Shaft of a 3,000 rpm servo motor. Datum: the mounting face, plus to the rear; lengths in mm.
- Customer's end: 22 h6, tip at -55, 8 x 7 x 40 key flush with the tip, M6 hole. A hub must stop at -8.
- Seal for a 25 mm shaft, its lip at 2.5.
- Front bearing 25 bore, 5.5 to 22.5, fixed both ways, with a DIN 471 circlip in front.
- Rotor core: 30 bore, 25 to 82, pressed on.
- Rear bearing 20 bore, 88 to 102, pushed forwards by 90 N.
- Encoder hub: 8 bore, 14 deep, its front face at 110; M4 centre screw with its tip at 117.5.
- Between the rear bearing and the hub it passes a 24 hole.
- Loads: 490 N radial and 98 N axial at the tip, 21.5 N m peak.
- 20,000 a year.

Diameters fall from a 35 mm collar towards both ends, so the front bearing goes on from one side, and the rotor core and rear bearing from the other. The collar lies between 22.5 and 25 mm and stops both the front bearing and the core.

C45 is enough. The worst nominal bending stress is at the keyway's inner end, 40 mm from the load: 490 x 40 / 810 mm³ = 24 MPa. It also takes induction hardening, which the seal's track needs. Track, shaft end, bearing seats and stub are ground after turning.

The 22 mm end stops at a shoulder at -8 mm, with a 0.4 mm radius. A 24.4 mm lead-in follows. The seal's free lip is narrower than that and would catch on the edge, so the seal must come over a fitting sleeve onto its 24.96 mm track. Bearing seats are k5, because the load turns relative to the inner rings. The core sits on a knurled 30.06 mm seat.

The rear bearing rests against a 26 mm step. A 14 mm neck leads to the 7.98 mm stub, 13 mm long, whose M4 thread draws the encoder hub against the neck.

The part in build123d (millimetres):

```python
"""Shaft."""

import math
from build123d import *

DRAFT = 1.5  # lean()'s default angle; the shaft itself has no draft
LEAD_IN = 0.5
PITCH = {2: 0.4, 2.5: 0.45, 3: 0.5, 4: 0.7, 5: 0.8, 6: 1}  # ISO coarse threads
GROOVE_W = 2
GROOVE_DEEP = 1.15
FRONT_BEARING, FRONT_BEARING_AT = (25, 62, 17, 37), 5.5  # 6305
REAR_BEARING, REAR_BEARING_AT = (20, 47, 14, 28.6), 88  # 6204
FRONT_STOP_AT = FRONT_BEARING_AT + FRONT_BEARING[2]
FRONT_STOP_T = 4
HUB_GAP = 1
CLIP_GROOVE_D = 23.9
CLIP_GROOVE_W = 1.3
RELIEF_W, RELIEF_DEEP = 2, 0.3  # undercuts at shoulders
SHEET, SHEETS, STACK_AT = 0.5, 104, FRONT_STOP_AT + FRONT_STOP_T + HUB_GAP
STACK_L = SHEET * SHEETS
STACK_END_AT = STACK_AT + STACK_L
CORE_BORE = 30
KNURL_GRIP = 0.06
RING_T = 2.5
SHAFT_D, SHAFT_L, SHOULDER_AT = 22 - 0.006, 55, -8  # a hub on the shoulder stands 1 clear of the seal's retainer, whose front is at -7
KEY_W = 8
KEY_L = 40
KEYWAY_DEEP = 4
KEYWAY_W = KEY_W - 0.04  # P9
END_TAP = 22
SHOULDER_R, NOSE_D, NOSE_L, TRACK_D = 0.4, 24.4, 1, 25 - 0.04  # the seal comes over a fitting sleeve onto this lead-in and its track
SEAT_GRIP = 0.01
COLLAR_D, ABUTMENT_D, NECK_D = 35, 26, 14
STUB_D, STUB_AT, STUB_L, STUB_TAP = 8, 110, 13, 7


def lean(height, angle=DRAFT):
    return height * math.tan(math.radians(angle))


def outline(points, plane=Plane.XY):
    """A polygon; a third number rounds that corner."""
    with BuildSketch(plane) as shape:
        Polygon(*[p[:2] for p in points], align=None)
        for x, y, radius in (p for p in points if len(p) == 3):
            fillet(shape.vertices().sort_by_distance((x, y, 0))[0], radius)
    return shape.sketch


def section(points):
    """Half of a round piece, from points (radius, z)."""
    return outline(points, Plane.XZ)


def groove(diameter, start, width=GROOVE_W, deep=GROOVE_DEEP):
    """The section of a groove in a round face; a negative depth lies in a bore."""
    mouth, floor = diameter / 2 + math.copysign(0.2, deep), diameter / 2 - deep
    return section([(floor, start), (mouth, start), (mouth, start + width), (floor, start + width)])


def drill_depth(d, depth):
    return round(depth + 1.5 * PITCH[d] + 0.1, 1)


def tapped(d, depth, point=140):
    """A blind tapped hole that goes down from z = 0, with its countersink and its drill's point."""
    core, floor, mouth = (d - PITCH[d]) / 2, drill_depth(d, depth), d / 2 + 0.2
    with BuildPart() as hole:
        revolve(section([(0, 0), (mouth, 0), (d / 2, -0.2), (d / 2, -depth), (core, -depth), (core, -floor), (0, -floor - lean(core, 90 - point / 2))]), Axis.Z)
    return hole.part


def facing(z, way):
    """A plane across the axis that looks to the rear (1) or the front (-1), with Y up."""
    return Plane((0, 0, z), x_dir=(way, 0, 0), z_dir=(0, 0, way))


def on_top(height, z, x=0):
    """A plane that looks up, with Y to the rear."""
    return Plane((x, height, z), x_dir=(-1, 0, 0), z_dir=(0, 1, 0))


FRONT_SEAT_D, CORE_SEAT_D, REAR_SEAT_D = FRONT_BEARING[0] + SEAT_GRIP, CORE_BORE + KNURL_GRIP, REAR_BEARING[0] + SEAT_GRIP
COLLAR_END_AT, CORE_SEAT_END_AT = STACK_AT - RING_T, STACK_END_AT + RING_T + 1.5
REAR_SEAT_END_AT, SHAFT_END_AT = REAR_BEARING_AT + REAR_BEARING[2] + 1, STUB_AT + STUB_L
STUB_FIT_D = STUB_D - 0.02
SHAFT_FRONT = [(SHAFT_D / 2 - LEAD_IN, -SHAFT_L), (SHAFT_D / 2, LEAD_IN - SHAFT_L), (SHAFT_D / 2, SHOULDER_AT, SHOULDER_R), (NOSE_D / 2, SHOULDER_AT), (TRACK_D / 2, SHOULDER_AT + NOSE_L), (TRACK_D / 2, FRONT_BEARING_AT - CLIP_GROOVE_W),
               (FRONT_SEAT_D / 2, FRONT_BEARING_AT), (FRONT_SEAT_D / 2, FRONT_STOP_AT), (COLLAR_D / 2, FRONT_STOP_AT)]
SHAFT_REAR = [(STUB_FIT_D / 2 - LEAD_IN, SHAFT_END_AT), (STUB_FIT_D / 2, SHAFT_END_AT - LEAD_IN), (STUB_FIT_D / 2, STUB_AT), (NECK_D / 2, STUB_AT), (NECK_D / 2, REAR_SEAT_END_AT),
              (REAR_SEAT_D / 2 - LEAD_IN, REAR_SEAT_END_AT), (REAR_SEAT_D / 2, REAR_SEAT_END_AT - 2 * LEAD_IN), (REAR_SEAT_D / 2, REAR_BEARING_AT), (ABUTMENT_D / 2, REAR_BEARING_AT), (ABUTMENT_D / 2, CORE_SEAT_END_AT),
              (CORE_SEAT_D / 2 - LEAD_IN, CORE_SEAT_END_AT), (CORE_SEAT_D / 2, CORE_SEAT_END_AT - 2 * LEAD_IN), (CORE_SEAT_D / 2, COLLAR_END_AT), (COLLAR_D / 2, COLLAR_END_AT)]
SHAFT_RELIEFS = [(FRONT_SEAT_D, FRONT_STOP_AT - RELIEF_W, RELIEF_W), (CORE_SEAT_D, COLLAR_END_AT, RELIEF_W / 2), (REAR_SEAT_D, REAR_BEARING_AT, RELIEF_W), (STUB_FIT_D, STUB_AT, RELIEF_W)]  # diameter, start, width

with BuildPart() as shaft:
    revolve(section([(0, -SHAFT_L), *SHAFT_FRONT, *SHAFT_REAR[::-1], (0, SHAFT_END_AT)]), Axis.Z)
    revolve(groove(FRONT_SEAT_D, FRONT_BEARING_AT - CLIP_GROOVE_W, CLIP_GROOVE_W, (FRONT_SEAT_D - CLIP_GROOVE_D) / 2), Axis.Z, mode=Mode.SUBTRACT)
    for diameter, start, width in SHAFT_RELIEFS:
        revolve(groove(diameter, start, width, RELIEF_DEEP), Axis.Z, mode=Mode.SUBTRACT)
    with BuildSketch(on_top(SHAFT_D / 2, -SHAFT_L)):  # the keyway runs out at the tip
        SlotOverall(2 * KEY_L, KEYWAY_W, rotation=90)
    extrude(amount=-KEYWAY_DEEP, mode=Mode.SUBTRACT)
    with Locations(facing(-SHAFT_L, -1)):
        add(tapped(6, END_TAP), mode=Mode.SUBTRACT)
    with Locations(facing(SHAFT_END_AT, 1)):
        add(tapped(4, STUB_TAP), mode=Mode.SUBTRACT)

result = shaft.part
```
